On one side of each axle of a toy car there is nothing between frame and wheel, and the axle could slide sideways until the wheel rubs. This part fills that gap. There are two axles to a car, so 200,000 a year.

The axle is a steel hexagon, 3 mm across flats, turning at about 50 rpm. From the car's centreline, the frame's bearing flange ends at 26.55 mm and is 5.5 mm across. The wheel's hub starts at 40.3 mm and is about 6 mm across. The part turns with the axle, should not rattle, and must leave the axle some end play. It carries only light side thrust, indoors. A child slides it on by hand.

The gap is 40.3 − 26.55 = 13.75 mm. I make the spacer 13.1 mm long, which leaves 0.65 mm of end play on this side, enough for the moulding tolerances of the parts beside it.

The load is slight, so a plain ABS tube will do, injection moulded. It is 6.8 mm across at one end and narrows by 1° of draft to about 6.3 mm. Both ends are still wide enough to meet the bearing flange and the hub squarely.

A hexagonal bore makes it turn with the axle. Gripping over the full length would make it hard to slide on, so most of the bore is drafted and only the last 2.9 mm is straight, at 2.98 mm across flats. That short land stops the rattle, and a lead-in at the mouth helps the child to start it.

The part in OpenSCAD (millimetres):

```openscad
// Axle spacer. z = 0 is its wide end, beside the frame and 27.1 mm from the car's centreline; z runs outward to the wheel.

$fn = 96;

DRAFT = 1;
SEAT_DRAFT = 0.6;
LEAN = tan(DRAFT);
SEAT_LEAN = tan(SEAT_DRAFT);
LEAD_IN = 0.3;
LAND = 2.9;  // a deep bore is drafted, down to a straight land that grips or guides
HEX_GRIP = 2.98;
HUB_FROM_Y = 27.1;
HUB_TO_Y = 40.2;
HUB_D = 6.6;

eps = 0.01;

// A round boss, d across at its foot, drafted toward its top.
module post(d, height) {
    cylinder(h = height, r1 = d / 2, r2 = d / 2 - height * LEAN);
}

// A hexagonal prism, from across to across_top wide across its flats.
module hexagon(across, across_top, height) {
    cylinder(h = height, d1 = across / cos(30), d2 = across_top / cos(30), $fn = 6);
}

// The light push fit of a hub that is captive between its neighbours on a hexagonal shaft.
// A lead-in at z = 0, then a drafted hole; only the land at its end is straight.
module hub_bore(end, land) {
    neck = end - land;
    wide = HEX_GRIP + 2 * neck * SEAT_LEAN;
    mouth_r = wide / 2 + LEAD_IN * 1.4;
    tip_r = HEX_GRIP / 2 - 0.1;

    hexagon(wide, HEX_GRIP, neck);
    translate([0, 0, neck - eps])
        hexagon(HEX_GRIP, HEX_GRIP, land + 2 * eps);
    translate([0, 0, -eps])
        cylinder(h = mouth_r - tip_r + eps, r1 = mouth_r + eps, r2 = tip_r);
}

difference() {
    post(HUB_D + 0.2, HUB_TO_Y - HUB_FROM_Y);
    hub_bore(HUB_TO_Y - HUB_FROM_Y, LAND);
}
```
